A press's servo motor is flanged to an upright plate at the end of a level shelf. One of these parts on each side stiffens the corner between them. Distances count from the plate's motor face, heights from the shelf's top.

- The shelf is 403 mm wide, 38 mm thick and 402 mm long. The plate is 460 mm wide and reaches from 118 mm below to 472 mm above.
- The motor's flange is 300 mm square, centred at 166 mm. Keep 35 mm free beside it for tools.
- Under the shelf stands a housing 400 mm wide. Beside it, go no lower than 115 mm below the datum.
- Belts pull the motor's shaft down toward the shelf, 138 mm beyond the plate's motor face. The motor peaks at 960 N m on a pulley of 71.3 mm pitch radius, and reverses twice a stroke.
- Each press has two such drives, so 80 parts a year.

The belts pull with 960 / 0.0713 = 13.5 kN, pre-tension aside. Acting 138 mm beyond the plate's face, that bends the corner between plate and shelf.

A flat gusset, laser cut from 19 mm mild steel plate, is the simplest stiffener. It needs no folding and welds readily to plate and shelf. It is painted with the finished mount.

It stands against the shelf's side edge. The plate projects 28.5 mm there, so 9.5 mm remain outside the gusset for a weld. On the inside the motor's flange is 51 mm away.

Its back edge runs along 360 mm of the plate, up to 297 mm above the shelf, and so supports the plate beside nearly the whole flange. Just above the shelf the gusset is 124 mm deep. Its middle there is 200 mm from the belts, so even if the two gussets took all the bending, they would see 13,500 × 200 / (2 × 19 × 124² / 6) = 28 MPa.

There is one 24 mm hole near the top.

The part in build123d (millimetres):

```python
"""Motor gusset. The plate's motor face lies at x = -272, the shelf's top at z = 287.6, and y = 0 halves the gusset's thickness."""

from build123d import *

PLATE_19 = 19.05
MOUNT_U = -272
GUSSET = [(MOUNT_U, 225), (-215, 175), (-45, 460), (-160, 585), (MOUNT_U, 585)]
CUT = Mode.SUBTRACT
UP = (0, 0, 1)
RIGHT = (1, 0, 0)
REAR = (0, 1, 0)
ON_BASE = (Align.CENTER, Align.CENTER, Align.MIN)
SKETCH_PLANES = {"X": (Plane.YZ, RIGHT), "Y": (Plane.XZ, REAR), "Z": (Plane.XY, UP)}


def both(half):
    return -half, half


def extent(span):
    return span[1] - span[0]


def facing(point, out):
    """A place whose z points out of a face; on an upright face its y points up."""
    across = Vector(UP).cross(Vector(out))
    return Location(Plane(point, x_dir=across if across.length else RIGHT, z_dir=out))


def outline(corners):
    """A sketch through corners (u, v), or (u, v, radius) where they are rounded."""
    with BuildSketch(mode=Mode.PRIVATE) as sketch:
        with BuildLine():
            Polyline(*[c[:2] for c in corners], close=True)
        make_face()
        for u, v, radius in (c for c in corners if len(c) > 2 and c[2]):
            fillet(sketch.vertices().sort_by_distance((u, v, 0))[0], radius)
    return sketch.sketch


def prism(axis, section, span, mode=Mode.ADD):
    """Extrudes corners or a sketch over a span of an axis; X takes (y, z), Y (x, z) and Z (x, y)."""
    plane, way = SKETCH_PLANES[axis]
    sketch = outline(section) if isinstance(section, list) else section
    extrude(Pos(Vector(way) * min(span)) * (plane * sketch), amount=abs(extent(span)), dir=way, mode=mode)


def rod(axis, d, span, *centres, mode=Mode.ADD):
    """Cylinders over a span of an axis, with centres given as for prism."""
    plane, way = SKETCH_PLANES[axis]
    with Locations(*[facing(plane.from_local_coords(c[:2]) + Vector(way) * min(span), way) for c in centres or [(0, 0)]]):
        Cylinder(d / 2, abs(extent(span)), align=ON_BASE, mode=mode)


def bore(axis, d, span, *centres):
    rod(axis, d, span, *centres, mode=CUT)


with BuildPart() as gusset:
    prism("Y", GUSSET, both(PLATE_19 / 2))
    bore("Y", 24, both(PLATE_19), (-180, 535))

result = gusset.part
```
